Design the 100 A socket contact on top of a stackable battery unit. Heights are from the top of the unit's lid.

- A silvered pin, 7 mm across, comes down into it and ends 12 mm below the contact's mouth, which is at 20 mm. A plastic cap on the pin reaches 4 mm further.
- The contact stands in a plastic sleeve, closed at 20.6 mm but for the pin's entry. Its bore is 11.8 mm at the top and 12.6 mm at −5.6 mm.
- From there down to −17.7 mm the housing has two flat walls 13.6 to 13.9 mm apart.
- A 3 mm copper bar is bolted to the contact's lower end, at −18 mm, by an M6 bolt 12.5 mm long with 9 N m. The contact must not turn.
- The contact force must last while the parts are warm, in air of up to 45 °C.
- Quantity: 26,000 a year.

A socket needs spring and conductivity together. Plain copper would relax when warm, so I use CuCr1Zr, silver plated.

The barrel is 11 mm across. It is bored to 6.9 mm, slit crosswise into four fingers 22 mm long and closed to 6.7 mm, so a 7 mm pin bends each finger by 0.15 mm. The stress at the root is about 3 × 128,000 × 0.15 × 1.28/20² = 184 MPa, below the alloy's yield of about 350 MPa.

Behind a 3 mm land at the mouth, the bore is undercut to 8.2 mm. The pin then touches only at the fingers' tips, and the thinner fingers bend more easily. Their section is still 38 mm², or 2.6 A/mm². If a crooked pin forces a finger too far outward, the sleeve must stop it before it yields. A plain barrel meets the sleeve too late: its closed fingers are 10.8 mm across, so one moves (11.8 − 10.8)/2 = 0.5 mm first, which by the same sum means 614 MPa. It yields and loses contact force. So the land has a collar round its outside, turned to 11.5 mm, which closes with the fingers to 11.3 mm. They meet the sleeve after (11.8 − 11.3)/2 = 0.25 mm, at 307 MPa. With the pin in, the collar is 11.6 mm across and still clears the sleeve by 0.1 mm all round.

The bore is 24 mm deep, which leaves 8 mm beyond the cap.

The contact is turned from hexagon bar of 13 mm across flats. The lowest 12 mm keep the hexagon, which the housing's flat walls stop from turning, and contain the M6 thread.

The part in CadQuery (millimetres):

```python
"""Power socket."""

import math
import cadquery as cq

SOCKET_BACK = -18
SOCKET_SEAT = -6
SOCKET_MOUTH = 20
CONTACT_D = 11
COLLAR_D = 11.5  # round the land, before the fingers are closed
CONTACT_FLATS = 13
PIN_D = 7
SOCKET_BORE = PIN_D - 0.1
SOCKET_DEPTH = 24
SOCKET_LEAD = 0.6
SLIT_W = 0.8
SLIT_L = 22
SOCKET_LAND, UNDERCUT_D, UNDERCUT_END = 3, 8.2, SLIT_L + 1


def hexagon(flats):
    """The corners of a hexagon with two flats square to X."""
    r = flats / 2 / math.cos(math.radians(30))
    angles = [math.radians(30 + 60 * i) for i in range(6)]
    return [(r * math.cos(a), r * math.sin(a)) for a in angles]


def drilled(d, mouth, floor, lead):
    """A blind hole on the axis, which ends in the drill's point."""
    return (
        cq.Workplane("XZ")
        .polyline([
            (0, mouth),
            (d / 2 + lead, mouth),
            (d / 2, mouth - lead),
            (d / 2, floor),
            (0, floor - 0.3 * d),
        ])
        .close()
        .revolve(360, (0, 0, 0), (0, 1, 0))
    )


def fingers(body, mouth):
    """Four fingers spring 0.15 and press a land at their tips on the pin, each with 16 N; behind it they are undercut. A collar round the land meets the housing's sleeve after 0.25, before they yield.
    They are closed to a bore of 6.7 after slitting, and drawn as reamed"""
    undercut = (
        cq.Workplane("XY", origin=(0, 0, mouth - UNDERCUT_END))
        .circle(UNDERCUT_D / 2)
        .extrude(UNDERCUT_END - SOCKET_LAND)
    )
    slits = cq.Workplane("XY", origin=(0, 0, mouth - SLIT_L))
    return (
        body
        .cut(drilled(SOCKET_BORE, mouth, mouth - SOCKET_DEPTH, SOCKET_LEAD))
        .cut(undercut)
        .cut(slits.rect(SLIT_W, 2 * CONTACT_D).extrude(SLIT_L))
        .cut(slits.rect(2 * CONTACT_D, SLIT_W).extrude(SLIT_L))
    )


socket = (
    cq.Workplane("XY", origin=(0, 0, SOCKET_BACK))
    .polyline(hexagon(CONTACT_FLATS))
    .close()
    .extrude(SOCKET_SEAT - SOCKET_BACK)
)
socket = socket.union(
    cq.Workplane("XY", origin=(0, 0, SOCKET_SEAT))
    .circle(CONTACT_D / 2)
    .extrude(SOCKET_MOUTH - SOCKET_SEAT)
)
socket = socket.union(
    cq.Workplane("XY", origin=(0, 0, SOCKET_MOUTH - SOCKET_LAND))
    .circle(COLLAR_D / 2)
    .extrude(SOCKET_LAND)
)
socket = socket.cut(
    cq.Workplane("XY", origin=(0, 0, SOCKET_BACK))
    .circle(6 / 2)
    .extrude(SOCKET_MOUTH - SOCKET_BACK)
)

result = fingers(socket, SOCKET_MOUTH)
```
